This contact joins the plug's sleeve to a solder wire and to the jack's grounded brass collar. The datum is the face where the plug's shoulder seats; the plug is 6.35 mm across.

The contact's front face lies at 11.1 mm, on a 0.5 mm insulator. That insulator has a notch at 315 degrees, 3.4 mm wide from 6.8 mm radius, and must stay in line with your part. The collar has 48 knurl teeth, 7.6 mm over the crests and 7.4 mm at the roots, and must not turn in your part. A rivet rim 9 mm across and 0.4 mm high clamps it from behind, formed by an 11 mm punch.

Touch the plug ahead of 16.5 mm, from the 90 degree side, with about 5 N. Arms at 0 and 180 degrees stay 5 mm from the axis up to 19.5 mm. Put the solder point at 225 degrees, ending at 20.7 mm, for 1.5 mm wire. Allow for damp hands, 10,000 cycles and 100,000 pieces a year.

So close to the stack, a straight upright spring would be far too stiff. Even with its contact at the 16.5 mm limit, 5.2 mm of 0.4 mm strip would push with 16 N at 0.2 mm. A hairpin finds the missing length: it rises at 90 degrees, folds over and comes back toward the front.

The plate is phosphor bronze, nickel plated, from a progressive die. The arm stays open until the rim is rolled, because its finished pad stands in the punch's way.

Two dimples, 2.8 mm apart and 14.0 mm back, straddle the plug's centre line and give 0.2 mm. At 5 N the fold sees about 5 × 5.05/0.165 = 150 MPa. The pad's free end leans away and clears the plug by 0.28 mm.

The 7.5 mm hole is a press fit on the knurl, with 0.05 mm of overlap a side. A 3 mm tab, bent forward by 25 degrees, enters the insulator's notch and stops just short of its front face. The lug has a 2 mm hole.

The part in FreeCAD (millimetres):

```python
"""Sleeve plate. z = 0 is its front face, 11.1 mm behind the face where the plug's shoulder seats; z points to the rear."""

import math

import FreeCAD as App
import Part
from FreeCAD import Vector

BARREL = 7.8
FLANGE_T = 0.9
KNURL_SEAT = 7.5
WAFER_T, TIP_T, SHORT_T = 0.5, 0.5, 0.4
LAYERS = [WAFER_T, TIP_T, WAFER_T, SHORT_T, WAFER_T, SHORT_T]
Z_SLEEVE = BARREL + FLANGE_T + sum(LAYERS[:-1])
DISC_D = 12.7
CORNER_R = 0.25
ARM_W = 6.2
LUG_W = 4.75
NECK_W = 3.0
KEY_W = 3.0
BEND_R = 1.0
DOME_R, DOME_H = 1.3, 0.6  # embossed contacts
HAIRPIN = [(5.35, 81, BEND_R), (0.5, 72, BEND_R)]  # crest of the fold
# strips: heading, width, legs (flat, angle, radius)
SLEEVE_ARM = (90, ARM_W, [(6.4, 94, BEND_R), *HAIRPIN, (2.3, 27, BEND_R)])
SLEEVE_PAD_L, SLEEVE_PAD_R = 3.2, 1.0
DIMPLE_AT, DIMPLE_PITCH = 1.6, 2.8
SLEEVE_LUG = (225, NECK_W, [(8.2, 90, BEND_R)])
LUG_TOP, LUG_HOLE_AT, LUG_SHOULDER, LUG_HOLE, LUG_CORNER = 20.7, 17.0, 14.4, 2.0, (1.3, 0.9)
KEY, KEY_L = (315, KEY_W, [(7.0, -25, BEND_R)]), 0.8


def bend_axis(angle, radius):
    """The height of a bend's axis above the strip's middle plane."""
    return math.copysign(radius + SHORT_T / 2, angle)


def frames(strip):
    """The strip's middle plane at the start and at the end of each bend; x runs along the strip."""
    heading, _, legs = strip
    here = App.Placement(Vector(0, 0, SHORT_T / 2), App.Rotation(Vector(0, 0, 1), heading))
    found = []
    for flat, angle, radius in legs:
        centre = Vector(0, 0, bend_axis(angle, radius))
        start = here * App.Placement(Vector(flat, 0, 0), App.Rotation())
        here = start * App.Placement(Vector(0, 0, 0), App.Rotation(Vector(0, 1, 0), -angle), centre)
        found += [start, here]
    return found


def upright_edges(shape):
    """The edges that run along z."""
    return [e for e in shape.Edges if abs(e.tangentAt(e.FirstParameter).z) > 0.99]


def bent_strip(strip, leaf):
    """A strip led through its bends, and the flat leaf that ends it."""
    _, width, legs = strip
    places = frames(strip)
    y, z = width / 2, SHORT_T / 2
    corners = [Vector(0, -y, -z), Vector(0, y, -z), Vector(0, y, z), Vector(0, -y, z)]
    section = Part.Face(Part.makePolygon(corners + corners[:1]))
    pieces = []
    for k, (flat, angle, radius) in enumerate(legs):
        start = places[2 * k].toMatrix()
        if k:  # the first flat belongs to the disc
            pieces.append(section.extrude(Vector(-flat, 0, 0)).transformed(start))
        bend = section.revolve(Vector(0, 0, bend_axis(angle, radius)), Vector(0, 1, 0), -angle)
        pieces.append(bend.transformed(start))
    return leaf.transformed(places[-1].toMatrix()).multiFuse(pieces)


def disc(strips, hole):
    """A contact plate's flat middle: the disc and the roots of its strips."""
    roots = []
    for heading, width, legs in strips:
        root = Part.makeBox(legs[0][0], width, SHORT_T, Vector(0, -width / 2, 0))
        roots.append(root.rotated(Vector(0, 0, 0), Vector(0, 0, 1), heading))
    body = Part.makeCylinder(DISC_D / 2, SHORT_T).multiFuse(roots).removeSplitter()

    def inside_corner(edge):
        c = edge.CenterOfMass
        return math.hypot(c.x, c.y) < DISC_D / 2 + 0.01 and abs(c.y) > 0.01

    body = body.makeFillet(CORNER_R, [e for e in upright_edges(body) if inside_corner(e)])
    return body.cut(Part.makeCylinder(hole / 2, SHORT_T))


def pad(length, radius, width=ARM_W):
    """A leaf with round corners."""
    leaf = Part.makeBox(length, width, SHORT_T, Vector(0, -width / 2, -SHORT_T / 2))
    return leaf.makeFillet(radius, [e for e in upright_edges(leaf) if e.CenterOfMass.x > length / 2])


def lug(strip, level):
    """A solder lug with cut corners; its top, hole and shoulder are set from the plug shoulder's seat, and level is the plate's place from there."""
    foot = level + frames(strip)[-1].Base.z
    top, shoulder, (long, wide) = LUG_TOP - foot, LUG_SHOULDER - foot, LUG_CORNER
    neck = strip[1] / 2
    side = [
        (0, neck),
        (shoulder, neck),
        (shoulder, LUG_W / 2),
        (top - long, LUG_W / 2),
        (top, LUG_W / 2 - wide),
    ]
    outline = [Vector(x, y, -SHORT_T / 2) for x, y in [(x, -y) for x, y in side] + side[::-1]]
    leaf = Part.Face(Part.makePolygon(outline + outline[:1])).extrude(Vector(0, 0, SHORT_T))
    leaf = leaf.makeFillet(CORNER_R, [e for e in upright_edges(leaf) if e.CenterOfMass.x > 0.01])
    return leaf.cut(
        Part.makeCylinder(LUG_HOLE / 2, 2 * SHORT_T, Vector(LUG_HOLE_AT - foot, 0, -SHORT_T))
    )


def dome():
    """A round emboss."""
    ball = Part.makeSphere(DOME_R, Vector(0, 0, DOME_H - DOME_R))
    return ball.common(
        Part.makeBox(4 * DOME_R, 4 * DOME_R, 2 * DOME_R, Vector(-2 * DOME_R, -2 * DOME_R, 0))
    )


def dimples(side):
    """The pad's two domes, standing on the given height of the pad and pointing down."""
    end = frames(SLEEVE_ARM)[-1]
    down = App.Rotation(Vector(1, 0, 0), 180)
    return [
        dome().transformed((end * App.Placement(Vector(DIMPLE_AT, y, side), down)).toMatrix())
        for y in (-DIMPLE_PITCH / 2, DIMPLE_PITCH / 2)
    ]


part = disc([SLEEVE_ARM, SLEEVE_LUG, KEY], KNURL_SEAT)
part = part.fuse(bent_strip(SLEEVE_ARM, pad(SLEEVE_PAD_L, SLEEVE_PAD_R)))
part = part.fuse(bent_strip(SLEEVE_LUG, lug(SLEEVE_LUG, Z_SLEEVE)))
part = part.fuse(bent_strip(KEY, pad(KEY_L, CORNER_R, KEY_W)))
part = part.removeSplitter()
for dimple in dimples(-SHORT_T / 2):
    part = part.fuse(dimple)
for dimple in dimples(SHORT_T / 2):
    part = part.cut(dimple)

result = part.removeSplitter()
Part.show(result)
```
